- Gives a driven wheel of a drain robot its grip. Two per robot, 400 a year.
- Datum: the wheel's inboard face. It lies 20 mm from the robot's centre line.
- Must pass a 160 mm bore pipe, with a matching tyre on the other side.
- Wheel centre: aluminium rim of 100 mm diameter from 1 to 27 mm, then bevelled inward to 93.6 mm at 29.5 mm. It has grooves 3 mm wide and 1 mm deep, starting at 5 and 20 mm.
- Inside the rim are six forked spokes with open windows out to 92 mm diameter. Their inboard faces lie at 1 mm, and the hub's 19 mm face at 0 must stay bare.
- Drive torque up to 1.2 N m; weight about 8 N per wheel.
- Runs in sewage with fats, oil and grit.

Fats and oil point to nitrile rubber, at 75 Shore A. It is pressed and cured directly on the primed wheel centre, which saves a separate fitting step and leaves no gap for dirt.

The tyre is 30 mm wide, so its outer face is 50 mm from the robot's centre line. A 160 mm bore is 124.9 mm high there, and an outside diameter of 120 mm passes. That leaves 10 mm of rubber on the rim. The shoulders are rounded to 3.5 mm, because they are what meets the curved pipe.

Rubber fills both rim grooves and the outboard bevel, so the tyre is held sideways even if the bond weakens. A 1 mm skin runs over the inboard faces of rim and spokes and adds bonded area. It stops 0.8 mm short of each window, which leaves a strip of metal for the mould to shut on.

CAD program (CadQuery, mm):

```python
"""Large tyre."""

import math
import cadquery as cq

tyre_d = 120
seat_d = 100  # the rim under the tyre
opening_d = 92
spokes = 6
waist = 5.8  # a spoke's least width
waist_at = 17.5  # the radius at which it lies
flank_r = 62
hub_d = 18
first_spoke = -9  # degrees from +X, where the hub's keyway lies

TYRE_WIDTH = 30
SHOULDER_R = 3.5
SKIN = 1  # rubber over the inboard face of rim and spokes
CREST = 29.5  # height of the spokes over the inboard face
SHUT_OFF = 0.8  # the tyre mould shuts on this much of the turned faces round the windows
RIM_BEVEL = 2.5  # lets the tyre's lip thicken outward
RIM_GROOVES, RIM_GROOVE, RIM_GROOVE_DEPTH = (5, 20), 3, 1  # they key the tyre to the rim
HUB_LAND = 0.5  # a hub's face stands this far beyond the windows
FORK_AT = 33.3
FORK_ANGLE = 40
WINDOW_R = 0.8  # the windows' corners are rounded for casting


def rim_line():
    """Where the tyre lies on the rim, from the inboard face outward."""
    seat, root = seat_d / 2, seat_d / 2 - RIM_GROOVE_DEPTH
    grooves = [point for z in RIM_GROOVES for point in ((seat, z), (root, z), (root, z + RIM_GROOVE), (seat, z + RIM_GROOVE))]
    return [(seat, SKIN), *grooves, (seat, CREST - RIM_BEVEL), (opening_d / 2 + SHUT_OFF, CREST)]


def turned_tyre():
    tread, hub, rim = tyre_d / 2, hub_d / 2 + HUB_LAND, rim_line()
    return (
        cq.Workplane("XZ")
        .polyline([(hub, 0), (tread, 0), (tread, TYRE_WIDTH), (rim[-1][0], TYRE_WIDTH), *rim[::-1], (hub, SKIN)])
        .close()
        .revolve(360, (0, 0), (0, 1))
        .edges(cq.selectors.RadiusNthSelector(-1))
        .fillet(SHOULDER_R)
    )


def windows(wider):
    """The casting's windows on its inboard face, so much wider all round."""
    rim, spread = opening_d / 2 + wider, math.radians(FORK_ANGLE / 2)
    opening = cq.Workplane("XY").transformed(rotate=(0, 0, 180)).circle(rim).extrude(SKIN)

    between = opening.cut(
        cq.Workplane("XY").transformed(rotate=(0, 0, 180)).circle(hub_d / 2 - wider).extrude(SKIN)
    )
    for side, spoke in ((1, first_spoke), (-1, first_spoke + 360 / spokes)):
        flank = (
            cq.Workplane("XY")
            .transformed(rotate=(0, 0, spoke))
            .center(waist_at, side * (waist / 2 + flank_r))
            .circle(flank_r + wider)
            .extrude(SKIN)
        )
        between = between.intersect(flank)
    between = between.edges("|Z").fillet(WINDOW_R + wider)

    fork = (
        cq.Workplane("XY")
        .transformed(rotate=(0, 0, first_spoke))
        .center(FORK_AT - wider / math.sin(spread), 0)
        .polyline([(0, 0), (rim, -rim * math.tan(spread)), (rim, rim * math.tan(spread))])
        .close()
        .extrude(SKIN)
    )
    forked = opening.intersect(fork).edges("|Z").fillet(WINDOW_R + wider)
    return between, forked


rubber = turned_tyre()
for window in windows(SHUT_OFF):
    for i in range(spokes):
        rubber = rubber.cut(window.rotate((0, 0, 0), (0, 0, 1), i * 360 / spokes))

result = rubber
```
